When a small jet pump runs astern, its shaft is pushed aft, out of its front bearing. This part stops it there.
- Datum: front face of the bearing's inner ring, on the shaft's axis; distances run forward.
- Shaft: 7.96 mm across, ending at 8.9 mm. It has a flat 3.4 mm from the axis, from 2.2 to 8.2 mm.
- Inner ring: 8 mm bore, 10.6 mm outside. The still outer ring begins at 11 mm across and must not be touched.
- End play: 0.2 mm.
- Room: 22 mm across; a fixed face stands at 10.9 mm. A 2 mm key reaches in from the side, square to the flat.
- Load: 12 N steady astern, 124 N when the buoy lands at 30 g; 8000 rpm.
- Flooded with salt water. It must come off for bearing changes.
- 1000 a year.

The collar may rub only on the inner ring, so it gets a nose 10.5 mm across and 1 mm long, just inside the ring's 10.6 mm. The body behind it can then be larger without touching the outer ring.

The body is 16 mm across and 8 mm long. With the nose and 0.2 mm of play it ends 9.2 mm from the bearing, which leaves 1.7 mm to the fixed face. Its 4 mm wall gives an M4 set screw nearly six turns of thread. The screw sits at mid-length, over the middle of the shaft's flat, and a 2 mm key turns it.

I turn it from 316 bar, which stands salt water. Nose and 8 mm bore are cut in one chucking, so the nose runs true. The screw's grip against the 124 N landing load is to be tested.

The model, in build123d:

```python
"""Shaft collar. Its nose takes the thrust astern to the front bearing's inner ring.

The origin is the middle of the 8 mm body, on the shaft's axis, and z runs aft, toward the bearing.
With the end play open, the inner ring's front face lies at z = 5.2.
"""

from build123d import *

SHAFT_D = 8
SHOULDER_D = 10.5
COLLAR_D = 16
COLLAR_L = 8
COLLAR_NOSE = 1
EDGE = 0.5
BORE_LEAD = 0.4
AFT = (0, 1, 0)  # the way the set screw's hole opens, square to the shaft; aft on this part is +z


def seat(origin, out):
    return Plane(origin, z_dir=out)


def profile(*points):
    """Half section (radius, z) of a round piece."""
    return Face(Wire.make_polygon([(r, 0, z) for r, z in points]))


def pin(d, start, end, x=0, y=0):
    return Solid.make_cylinder(d / 2, end - start, Plane((x, y, start)))


def reamed(d, start, end):
    """Half section of a reamed bore with a lead-in at each end."""
    r, mouth = d / 2, d / 2 + BORE_LEAD
    return profile((0, start), (mouth, start), (r, start + BORE_LEAD), (r, end - BORE_LEAD), (mouth, end), (0, end))


def set_screw_hole(z, r):
    return seat((0, 0, z), AFT) * pin(4, 0, r + 1)


with BuildPart() as collar:
    Cylinder(COLLAR_D / 2, COLLAR_L)
    chamfer(collar.edges().filter_by(GeomType.CIRCLE), EDGE)
    add(pin(SHOULDER_D, 0, COLLAR_L / 2 + COLLAR_NOSE))
    revolve(reamed(SHAFT_D, -COLLAR_L / 2, COLLAR_L / 2 + COLLAR_NOSE), Axis.Z, mode=Mode.SUBTRACT)
    add(set_screw_hole(0, COLLAR_D / 2), mode=Mode.SUBTRACT)

result = collar.part
```
